Ships passing a measurement buoy should be able to read its name, which is painted on a sign high on one mast. The sign is held at its middle only, by two M6 screws 40 mm apart on a level line, in the edge of a bracket 70 mm wide and 12 mm high. The bracket holds it 100 mm in front of the mast's axis. Air pipes bend over 221 mm below the screws, and the sign must stay above them. Gusts reach 40 m/s, about 1,200 Pa on a flat face, in salt air. Each buoy has one; 20 are made a year.

A sign wants area, but it hangs from a small bracket in strong wind. Flat 5052-H32 sheet, 3 mm thick, is enough: laser-cut, deburred and powder coated amber.

It is 330 mm wide and 305 mm high. The lower edge lies 152 mm under the screws, 68 mm clear of the pipes. In a gust the face takes 0.1 m² x 1,200 Pa = 120 N. The half above the bracket bends with 4.2 N m. If only the 70 mm over the bracket carried that, it would be 40 MPa, far below the sheet's yield of about 190.

Two 6.6 mm holes at ±20 mm from the middle stop it from turning. The corners are rounded to 10 mm, which holds the coating better and spares hands.

The model, in FreeCAD:

```python
"""Name plate."""

import FreeCAD as App
import Part
from FreeCAD import Vector

CLEAR = {2: 2.4, 3: 3.4, 4: 4.5, 5: 5.5, 6: 6.6, 8: 9, 10: 11, 12: 13, 16: 18, 20: 22}
PAD_SCREW = 20
NAME_PLATE = (330, 305)
MARK_T = 3


def pierce(plate, points, d):
    holes = [Part.makeCylinder(d / 2, thickness, Vector(x, y, 0)) for x, y in points]
    return plate.cut(holes)


MARK_HOLES = [(PAD_SCREW, 0), (-PAD_SCREW, 0)]
size = NAME_PLATE
radius = 10
thickness = MARK_T
points = MARK_HOLES
d = CLEAR[6]

plate = Part.makeBox(size[0], size[1], thickness, Vector(-size[0] / 2, -size[1] / 2, 0))
corners = [
    e for e in plate.Edges
    if e.BoundBox.ZLength > thickness / 2
]
plate = plate.makeFillet(radius, corners)

result = pierce(plate, points, d)
Part.show(result)
```
